Cooling air leaves a rover's hull through round openings in the side walls, close behind the tyres. Each opening needs a grille that lets the air out and sheds spray.

- Opening: 76 mm across, in a 4 mm wall. Its centre is the datum.
- Fixing holes in the wall: 4 mm, for 3.5 × 13 mm tapping screws from outside, at two opposite corners of a 70 mm square.
- The tyre turns 20 mm outside the wall and throws grit and water, so nothing but the screws' heads may stand proud of the wall's outer face.
- At least half of the opening's area should stay free.
- Water that lands on the grille must run outward.
- Outdoors, in sun and dust; no load but thrown grit.
- Eight are needed a year.

The tyre decides the layout: the grille must not reach past the wall. An 82 mm square flange, 9 mm thick, lies behind the wall, and a 75.2 mm ring fills the opening and ends flush with the outer face.

Five slats, 4 mm thick, cross the 70 mm bore. Each falls 5 mm toward the outside over its 13 mm depth, so water runs off them to the outside. Under the lowest slat, the plain bore's floor would be level over all 13 mm, and water that lands there could run into the hull. So a wedge lies on that floor, 5 mm high at the inner end and 0.2 mm at the outer face. About 2,540 mm² stays free, 56% of the opening; the level floor would leave about 2,650 mm², 58%. The gaps are 8.7 mm high, so a flat jet can still find a way through; closer slats would choke the air.

All four corners have 2.8 mm pilot holes, so the grille fits whichever diagonal the wall uses. The screws find 9 mm of plastic.

Printing in ASA suits eight a year and sunlight. The part stands on its flange, and the slats lean only 26 degrees from upright, so they print without supports.

CAD program (build123d, mm):

```python
"""Fan louvre. Lets the fans' air out behind a wheel.
The origin is on the opening's axis, at the flange's back, 13 mm inside the wall's outer face; z points outward, y up."""

from build123d import *

WALL = 4
EXHAUST_D = 76
EXHAUST_PITCH = 70
LOUVRE_T = 9
SLAT_T = 4
SLAT_FALL = 5
TAPPING_PILOT = 2.8
SIDES = (-1, 1)


def corners(length, width):
    return [(a * length / 2, b * width / 2) for a in SIDES for b in SIDES]


def plate(outline, t, radius=0, plane=Plane.XY, mode=Mode.ADD):
    """A polygon extruded by t; a point (x, y, r) is rounded by its own radius."""
    with BuildSketch(plane) as sketch:
        points = [p[:2] for p in outline]
        area = sum(a[0] * b[1] - a[1] * b[0] for a, b in zip(points, points[1:] + points[:1]))
        Polygon(*points[::1 if area > 0 else -1], align=None)
        for x, y, *own in outline:
            if r := (own[0] if own else radius):
                fillet(sketch.vertices().sort_by_distance((x, y))[0], r)
    extrude(sketch.sketch, t, dir=plane.z_dir, mode=mode)


def slab(length, width, height, radius, at=(0, 0, 0), mode=Mode.ADD):
    """A block with rounded upright edges."""
    with BuildSketch(Plane(origin=at)) as sketch:
        RectangleRounded(length, width, radius)
    extrude(sketch.sketch, height, mode=mode)


def rod(d, start, end, plane=Plane.XY, at=((0, 0),), mode=Mode.ADD):
    """Cylinders square to a plane, from one level to another."""
    with BuildSketch(plane.offset(start)) as sketch:
        with Locations(*at):
            Circle(d / 2)
    extrude(sketch.sketch, end - start, mode=mode)


def bore(d, start, end, plane=Plane.XY, at=((0, 0),)):
    rod(d, start, end, plane, at, Mode.SUBTRACT)


d = EXHAUST_D
pitch = EXHAUST_PITCH
count = 5

depth = LOUVRE_T + WALL
fall, land = SLAT_FALL / 2, 1.4
lower = [(fall, 0), (fall, land), (-fall, depth - land), (-fall, depth)]
with BuildPart() as slats:
    for k in range(count):
        y = (k + 1) * d / (count + 1) - (d + SLAT_T) / 2
        plate([(y + a, z) for a, z in lower] + [(y + a + SLAT_T, z) for a, z in lower[::-1]], d, plane=Plane.YZ.offset(-d / 2))
    floor = 3 - d / 2  # the bore's lowest line; a wedge on it sheds water outward, and is still 0.2 high at the outer face
    plate([(-d / 2, 0), (floor + SLAT_FALL, 0), (floor + 0.2, depth), (-d / 2, depth)], d, plane=Plane.YZ.offset(-d / 2))
    rod(d - 3, 0, depth, mode=Mode.INTERSECT)
with BuildPart() as grille:
    slab(pitch + 12, pitch + 12, LOUVRE_T, 5)
    rod(d - 0.8, LOUVRE_T, depth)
    bore(d - 6, 0, depth)
    add(slats.part)
    bore(TAPPING_PILOT, 0, LOUVRE_T, at=corners(pitch, pitch))

result = grille.part
```
